- Keeps splashes out of a small gearbox, at the joint between an aluminium case and a moulded cover.
- Datum: the case's top face, outline 40.4 x 20.2.
- The groove runs all round, 0.9 deep. Its outer wall lies 0.5 in from the outline, with corners R1.5. Its inner wall, 1.25 in, is missing at the four corners and at two screws.
- The cover's flat face closes the groove at the datum and is screwed down onto the case, so the seal doesn't set the height.
- It is laid in by hand before the upper gears, and must stay put while they are fitted.
- Grease inside, water and dust outside.
- Quantity: 20,000 a year.

The groove is taller than it is wide: 0.9 deep and 0.75 across. A round cord thin enough to enter it wouldn't reach the cover. So the section is upright, 0.55 wide and 1.15 high with round ends. The cover squeezes it by 0.25, or 22%, and its 0.57 mm² fills about 85% of the groove, which leaves room to bulge.

I have it pressed in silicone as a closed frame in the groove's own shape. It has no joint, and its moulded corners keep their place where the inner wall is missing, so it lies still while the gears go in. The mould parts at half height, which keeps the flash off the two round ends that seal.

CAD program (OpenSCAD, mm):

```openscad
// Cover seal. Moulded to the shape of its groove, and drawn free. Its middle lies on z = 0.

$fn = 96;
eps = 0.001;

LENGTH = 40.4;
WIDTH = 20.2;
CORNER_R = 2.0;
WALL = 1.2;
GROOVE_LIP = 0.5;
COVER_SEAL_W = 0.55;
COVER_SEAL_H = 1.15;

middle = (GROOVE_LIP + WALL) / 2;
path_r = CORNER_R - middle;
straight_x = LENGTH - 2 * CORNER_R;
straight_y = WIDTH - 2 * CORNER_R;

// Section of the seal, upright, with round ends
module section() {
    hull()
        for (side = [-1, 1])
            translate([0, side * (COVER_SEAL_H - COVER_SEAL_W) / 2])
                circle(d = COVER_SEAL_W);
}

module straight(length) {
    rotate([90, 0, 0])
        linear_extrude(height = length + 2 * eps, center = true)
            section();
}

module corner() {
    rotate_extrude(angle = 90)
        translate([path_r, 0])
            section();
}

union() {
    for (side = [-1, 1]) {
        translate([side * (LENGTH / 2 - middle), 0, 0])
            straight(straight_y);
        translate([0, side * (WIDTH / 2 - middle), 0])
            rotate([0, 0, 90])
                straight(straight_x);
    }
    for (c = [[1, 1, 0], [-1, 1, 90], [-1, -1, 180], [1, -1, 270]])
        translate([c[0] * straight_x / 2, c[1] * straight_y / 2, 0])
            rotate([0, 0, c[2]])
                corner();
}
```
